The shaft takes torque from a gearbox inside a vehicle's hull to a track sprocket outside. The datum is the outer end of the gearbox's hollow shaft; distances run outward.

- Gearbox: 30 mm bore, 111 mm deep, keyway for an 8 x 7 key.
- Two ball bearings, 35 x 72 x 17, at 12 to 29 mm and 86 to 103 mm. The shaft must locate them from between.
- Two lip seals for a 35 mm shaft, from 106 to 120 mm.
- Sprocket hub: 30 H7 bore from 126 to 181 mm, with an 8 mm keyway. An end cap and an M12 bolt close it.
- The sprocket's plane is at 161 mm. It is pulled sideways with 4.2 kN at a torque of 270 N m, which reverses often.
- Up to 214 rpm; mud outside the seals.
- 100 a year.

At the outer bearing the overhung pull gives 4.2 kN x 66.5 mm = 279 N m. On 35 mm diameter that is 66 MPa of bending, with 32 MPa of shear from the torque. The 30 mm seat bears more where the hub begins: 4.2 kN x 35 mm = 147 N m gives 55 MPa of bending, with 51 MPa of shear. Reversing load, keyways and a hard seal track call for 42CrMo4.

The shaft is turned from both ends to 269 mm. A 42 mm collar between the bearings locates each from one side. The bearing seats are 35 k6. The gearbox end is 30 h6, so it slides in.

The hub's seat is 30.04 mm for a bore of 30.00, for a shrink fit: friction is to take the reversals, so that its 45 mm key doesn't hammer. With a plain 30 s6 in an H7 bore, the loosest pair would miss this: it is 14 µm tight, loses about 6 µm as the surfaces bed in, and then holds some 170 N m of the 270 at a friction of 0.12. Each seat is therefore ground 0.03 to 0.045 mm over its own hub's measured bore, which holds at least 490 N m. The hub is bored first, and the two are marked and kept as a pair. The gearbox end has only its key, so that one is 70 mm long. It carries 18 kN at about 97 MPa.

The seats are ground in one holding so that they run true, and the seals' track is induction-hardened against grit. The outer end is tapped M12.

CAD program (FreeCAD, mm):

```python
"""Output shaft. z runs outward from the vehicle's middle; the gearbox's hollow shaft ends at z = 289."""

import FreeCAD as App
import Part
from FreeCAD import Vector

DRIVE_BEARING = (35, 72, 17)
HOUSING_X = (291, 412)
DRIVE_BEARING_X = (301, 375)
SHAFT_X, SHAFT_END_D, SHAFT_SEAT_D, SHAFT_COLLAR = (200, 469), 30, 35.01, 42  # the seat lies in the middle of 35 k6
GEAR_SEAT_D, HUB_SEAT_D = 29.99, 30.04  # 30 h6 slides into the gearbox; the hub is shrunk onto a seat ground 0.03 to 0.045 over its own measured bore, so that friction takes the reversing torque
KEY, KEY_SUNK, KEYS = (8, 7), 4, {"gearbox": (242, 70), "hub": (443, 45)}  # DIN 6885 A 8 x 7: middle and length
HUB_X = (415, 470)


def turned(profile):
    """A body of revolution about z from (radius, z) corners."""
    points = [Vector(r, 0, z) for r, z in profile]
    face = Part.Face(Part.makePolygon(points + points[:1]))
    return face.revolve(Vector(0, 0, 0), Vector(0, 0, 1), 360)


def shaft_profile():
    (a, b), gear, hub, seat, collar = SHAFT_X, GEAR_SEAT_D / 2, HUB_SEAT_D / 2, SHAFT_SEAT_D / 2, SHAFT_COLLAR / 2
    inner, outer, step = DRIVE_BEARING_X[0] + DRIVE_BEARING[2], DRIVE_BEARING_X[1], HOUSING_X[0] + 2
    return [(gear - 1, a), (gear, a + 1), (gear, step), (seat - 0.7, step), (seat, step + 2), (seat, inner), (collar, inner), (collar, outer), (seat, outer),
            (seat, HUB_X[0] - 2), (seat - 0.7, HUB_X[0]), (hub, HUB_X[0]), (hub, b - 1), (hub - 1, b)]


def keyway(middle, length):
    """A round-ended keyway along z, open towards +x."""
    floor, r = SHAFT_END_D / 2 - KEY_SUNK, KEY[0] / 2
    low, high = middle - length / 2, middle + length / 2
    a, b = Vector(floor, -r, low + r), Vector(floor, -r, high - r)
    c, d = Vector(floor, r, high - r), Vector(floor, r, low + r)
    outline = Part.Wire([
        Part.makeLine(a, b),
        Part.Arc(b, Vector(floor, 0, high), c).toShape(),
        Part.makeLine(c, d),
        Part.Arc(d, Vector(floor, 0, low), a).toShape(),
    ])
    return Part.Face(outline).extrude(Vector(KEY[1], 0, 0))


END_THREAD = (12, 26, 33)  # M12: thread and drilled depth

part = turned([(0, SHAFT_X[0]), *shaft_profile(), (0, SHAFT_X[1])])
for x, length in KEYS.values():
    part = part.cut(keyway(x, length))
end = Vector(0, 0, SHAFT_X[1])
part = part.cut(Part.makeCylinder(END_THREAD[0] / 2, END_THREAD[1], end, Vector(0, 0, -1)))
part = part.cut(Part.makeCylinder(10.2 / 2, END_THREAD[2], end, Vector(0, 0, -1)))

result = part.removeSplitter()
Part.show(result)
```
